This cap closes the inlet end of an engine's silencer and carries the joint to the exhaust pipe. Measured from its outer face, a steel flange 65 mm across and 3 mm thick must lie flush in it, held by three M6 × 20 screws that point outwards on a 26 mm radius at −15°, 105° and 225°, while the 26 mm pipe runs on to 13 mm; inside, a perforated core of 28 mm diameter starts at 5 mm and a carbon tube, 70 mm outside with a 1 mm wall, starts at 7 mm and is held by three 4 mm blind rivets. It sees hot gas, rain and a shaking load of about 40 N, the silencer is opened for repacking, and 1,500 caps are needed a year.

Apart from its screw and rivet holes, this cap is round about one axis, so it is turned from 6061-T6 bar, then drilled and tapped in a jig.

A skirt of 75 mm outside and 70.2 mm inside diameter laps the carbon tube by 12 mm. It goes outside the tube, so the rivets press their heads on metal. They sit at mid-lap, 6 mm from the tube's end, at 50°, 170° and 290°, between the screws.

The outer face has a 66 mm recess, 3 mm deep, for the flange. That leaves a 4 mm floor. The screws are threaded through it from inside, which holds them as studs while the nuts go on; after that the clamping force runs from head to nut, and the short thread isn't relied on.

The pipe passes through a 26.4 mm hole, and a 28.2 mm seat, 2 mm deep, centres the core.

The model, in FreeCAD:

```python
"""Inlet cap."""

import math

import FreeCAD as App
import Part
from FreeCAD import Vector

TAIL_D = 26
CAN_D = 70
CAN_Z = (7, 368)
CAP_D = 75
CAP_LAP = 12
CORE_D = 28
CAN_STUD_R, CAN_STUD_ANGLES, RIVET_ANGLES, TAIL_FLANGE = 26, (-15, 105, 225), (50, 170, 290), (65, 3)


def polar(radius, angle):
    return radius * math.cos(math.radians(angle)), radius * math.sin(math.radians(angle))


CAN_STUDS = [polar(CAN_STUD_R, a) for a in CAN_STUD_ANGLES]

RIVET_Z = CAN_Z[0] + CAP_LAP / 2

CAP_R, CAP_BORE_R, CORE_SEAT_R = CAP_D / 2, CAN_D / 2 + 0.1, CORE_D / 2 + 0.1
INLET_CAP = [
    (TAIL_FLANGE[0] / 2 + 0.5, 0),
    (CAP_R - 1, 0),
    (CAP_R, 1),
    (CAP_R, CAN_Z[0] + CAP_LAP),
    (CAP_BORE_R, CAN_Z[0] + CAP_LAP),
    (CAP_BORE_R, CAN_Z[0]),
    (CORE_SEAT_R, CAN_Z[0]),
    (CORE_SEAT_R, CAN_Z[0] - 2),
    (TAIL_D / 2 + 0.2, CAN_Z[0] - 2),
    (TAIL_D / 2 + 0.2, TAIL_FLANGE[1]),
    (TAIL_FLANGE[0] / 2 + 0.5, TAIL_FLANGE[1]),
]

profile = Part.makePolygon([Vector(r, 0, z) for r, z in INLET_CAP + INLET_CAP[:1]])
cap = Part.Face(profile).revolve(Vector(0, 0, 0), Vector(0, 0, 1), 360)

rivet_hole = Part.makeCylinder(4.1 / 2, 9, Vector(CAP_R - 8, 0, RIVET_Z), Vector(1, 0, 0))
for angle in RIVET_ANGLES:
    cap = cap.cut(rivet_hole.rotated(Vector(0, 0, 0), Vector(0, 0, 1), angle))

for x, y in CAN_STUDS:
    cap = cap.cut(Part.makeCylinder(6 / 2, CAN_Z[0], Vector(x, y, 0)))

result = cap
Part.show(result)
```
